- Flexible beater on the brush roller of a robot cleaner; it flicks grit off hard floors and beats rugs.
- Needed: 240,000 a year, four per robot.
- It stands in a straight slot in the roller: 75.6 mm long, 1.6 mm wide, with a flat floor 7.8 mm from the roller's axis. The roller's surface is at 10.5 mm.
- The slot is skewed 6.2°, so its ends lie 4 mm to either side of the axis.
- The floor is 20 mm from the axis; bristles beside the blade touch it.
- 1,100 rpm; a jam can put 10 N on the edge.
- Grit, hair and damp dust.

A flat strip does this job, so it is cut from 1.5 mm natural rubber sheet on a steel-rule die. Natural rubber resists tearing and springs back after each stroke.

The strip is 74 mm long, which leaves 0.8 mm at each end of the slot, and 0.05 mm a side in thickness leaves room for adhesive.

Height follows from the skew. At 11.5 mm the edge is 19.3 mm from the axis in the middle, but the corners, 4.7 mm off axis with half the thickness, reach 19.9 mm. So the whole edge just clears a hard floor, strikes the grit on it and works into carpet pile. About 8.8 mm stands free of the roller to bend over larger pieces.

The blade weighs some 1.2 g, so at 1,100 rpm it pulls on its bond with only 0.2 N; jams set the bond's strength. Corners are rounded 0.5 mm.

The part in build123d (millimetres):

```python
"""Roller blade."""

import math
from build123d import *

DRAFT = 0.6
BRUSH_R = 20
CORE_X = (-76, 78)
BLADE_T = 1.5
SLOT_FLOOR = 7.8


def rounded(sketch, r):
    face = sketch.faces()[0]
    return face.fillet_2d(r, face.vertices()) if r else face


def grown(face, by):
    """The face with all its edges moved outward."""
    outer, *inner = (Face(wire.offset_2d(way * by, Kind.INTERSECTION)) for wire, way in [(face.outer_wire(), 1)] + [(wire, -1) for wire in face.inner_wires()])
    return (outer - inner).face() if inner else outer


def polygon(points, r=0):
    face = Face(Wire.make_polygon(points))
    return rounded(face if face.normal_at().Z > 0 else Face(Wire.make_polygon(points[::-1])), r)


def rect(x0, x1, y0, y1, r=0):
    return polygon([(x0, y0), (x1, y0), (x1, y1), (x0, y1)], r)


def edges_at(shape, level, on=Plane.XY):
    return [edge for edge in shape.edges() if all(abs(on.to_local_coords(edge @ t).Z - level) < 0.001 for t in (0, 0.5, 1))]


def prisms(sketches, start, end, draft=DRAFT, on=Plane.XY, tip=0, root=0):
    """Sketches extruded from one level of a plane to another, tapering on the way.
    tip rounds the edges of the far end, such as a pocket's floor; root blends the foot into the face that it stands on."""
    way, solids = on.z_dir * math.copysign(1, end - start), []
    for face in [f for sketch in (sketches if isinstance(sketches, list) else [sketches]) for f in sketch.faces()]:
        solid = Solid.extrude(on.offset(start) * face, on.z_dir * (end - start))
        walls = [f for f in solid.faces() if abs(f.normal_at().dot(way)) < 0.01]
        solid = solid.draft(walls, Plane(on.offset(start).origin, z_dir=way), draft) if draft else solid
        if tip:
            solid = solid.fillet(tip, edges_at(solid, end, on))
        if root:
            solid += Solid.extrude(on.offset(start) * grown(face, root + 0.1), way * -0.2)
            solid = solid.fillet(root, [edge for edge in edges_at(solid, start, on) if edge.distance_to(on.offset(start) * face) < 0.01])
        solids.append(solid)
    return solids


def pad(*args, **words):
    add(prisms(*args, **words))


BLADE_L = (CORE_X[1] - CORE_X[0]) / 2 - 3

with BuildPart() as blade:
    pad(rect(-BLADE_L / 2, BLADE_L / 2, SLOT_FLOOR, BRUSH_R - 0.7, 0.5), -BLADE_T / 2, BLADE_T / 2, 0)

result = blade.part
```
